- Post of a pool's frame: holds the top ring over the bottom ring, carries the rim, and hides the wall's bolted seam at one place.
- Datum: x from the post's middle, y outward from the wall's inside face, z from the lower plate's floor.
- The upper plate's floor is at z = 1,324.2.
- Each plate has two tabs, turned 35° from the wall, with threaded holes at x = ±46.1, y = 44.1, 12.5 mm from the plate's floor. Screws: 5.5 mm.
- Rails reach out to y = 9.8; the seam's bolts to y = 16.5, on a bar 25 mm wide.
- A bracket, 144 mm wide inside, wraps the post near its top. Its foot, 18 mm wide, seats at y = 54.4, with a 5.5 mm screw at z = 1,205.5.
- Loads: 400 N down; up to about 0.42 kN pull on the bracket's screw.
- The roll line punches plain holes only.
- Outdoors; 160,000 a year.

Four hundred newtons on a post is little: over 212 mm of 0.8 mm strip it makes about 2.4 MPa. The shape therefore follows the joints. Prepainted S320GD+Z275 strip is punched, roll formed and cut to 1,324.2 mm in one line, so nothing is painted afterwards.

The section is open toward the wall and 142 mm wide, which leaves room for the seam's bar and bolts. Its cheeks slant at 35° to lie flat on the plates' tabs, with 7 mm clearance holes at both ends. The back edges are turned in by 8 mm, which stiffens them and keeps the cut edge out of reach.

A groove 20 mm wide and 4 mm deep runs down the middle and locates the bracket's foot. Its screw forms a thread in a plain 4.2 mm hole, as the line draws no collars. It holds about 0.45 x 5.5 x 0.8 x 390 = 0.77 kN, so it must be tightened by hand.

CAD program (OpenSCAD, mm):

```openscad
/* Upright. */

$fn = 96;
eps = 0.01;

WALL_H = 1321;
RAIL_T = 0.8;
LINER_T = 0.4;
COPING_T = 1.2;
PILOT = 4.2;
SHEET_HOLE = 7;
POST_T = 0.8;
POST_HALF = 70.5;
POST_BACK = 10.5;
POST_LIP = 8;
GROOVE = [10, 54];
RIDGE = [13, 58];
SHOULDER = [34, 53];
// the cheek's angle; its screw from the shoulder and above the ground
CHEEK = 35;
CHEEK_SCREW = 15;
SCREW_Z = 14;
POST_CORNER = [POST_HALF, SHOULDER.y - (POST_HALF - SHOULDER.x) * tan(CHEEK)];
POST_SIDE = [GROOVE, RIDGE, SHOULDER, POST_CORNER, [POST_HALF, POST_BACK], [POST_HALF - POST_LIP, POST_BACK]];
POST_SECTION = concat(
    [for (p = reverse(POST_SIDE)) [-p.x, p.y, POST_T]],
    [for (p = POST_SIDE) [p.x, p.y, POST_T]]
);
PLATE_T = 1.5;
POST_H = WALL_H + LINER_T + COPING_T + 2 * RAIL_T;
PLATE_Z = POST_H + 2 * PLATE_T;
LEDGE_T = 0.8;
TOP = PLATE_Z + LEDGE_T;
WINDOW_Z = -103;
WEB_SCREW_Z = WINDOW_Z - 18;  // low in the web, so that lifting the cap's nose with 250 N pulls on it with only 0.42 kN

function reverse(list) = [for (i = [len(list) - 1 : -1 : 0]) list[i]];
function xy(p) = [p.x, p.y];
function run(a, b) = (xy(b) - xy(a)) / norm(xy(b) - xy(a));
function left(v) = [-v.y, v.x];

// The bend at corner b, on the left face of the sheet that runs from a to c.
function bend(a, b, c, t) =
    let (
        u = run(a, b),
        v = run(b, c),
        turn = atan2(cross(u, v), u * v),
        heading = atan2(u.y, u.x),
        r = b[2] + t / 2,
        centre = xy(b) - u * r * tan(abs(turn) / 2) + left(u) * r * sign(turn),
        steps = ceil($fn * abs(turn) / 360)
    )
    [for (k = [0 : steps])
        let (h = heading + turn * k / steps)
        centre + [-sin(h), cos(h)] * (t / 2 - r * sign(turn))];

// The left face of the sheet, from the first corner to the last.
function sheet_side(corners, t) =
    let (n = len(corners))
    concat(
        [xy(corners[0]) + left(run(corners[0], corners[1])) * t / 2],
        [for (i = [1 : n - 2])
            for (p = bend(corners[i - 1], corners[i], corners[i + 1], t)) p],
        [xy(corners[n - 1]) + left(run(corners[n - 2], corners[n - 1])) * t / 2]
    );

// A formed sheet seen from its end: corners are [x, y, inside radius] in the middle of the sheet.
module sheet_section(corners, t) {
    // up the left side of the sheet, then back along the other
    polygon(concat(sheet_side(corners, t), sheet_side(reverse(corners), t)));
}

module cheek_holes() {
    translate([SHOULDER.x, SHOULDER.y, 0])
        rotate([0, 0, -CHEEK])
            for (z = [SCREW_Z, PLATE_Z - SCREW_Z])
                translate([CHEEK_SCREW, 0, z - PLATE_T])
                    rotate([90, 0, 0])
                        cylinder(d = SHEET_HOLE, h = 4 * POST_T, center = true);
}

module web_hole() {
    translate([0, GROOVE.y, TOP + WEB_SCREW_Z - PLATE_T])
        rotate([90, 0, 0])
            cylinder(d = PILOT, h = 4 * POST_T, center = true);
}

module upright() {
    difference() {
        linear_extrude(height = POST_H, convexity = 10)
            sheet_section(POST_SECTION, POST_T);
        cheek_holes();
        mirror([1, 0, 0]) cheek_holes();
        web_hole();
    }
}

upright();
```
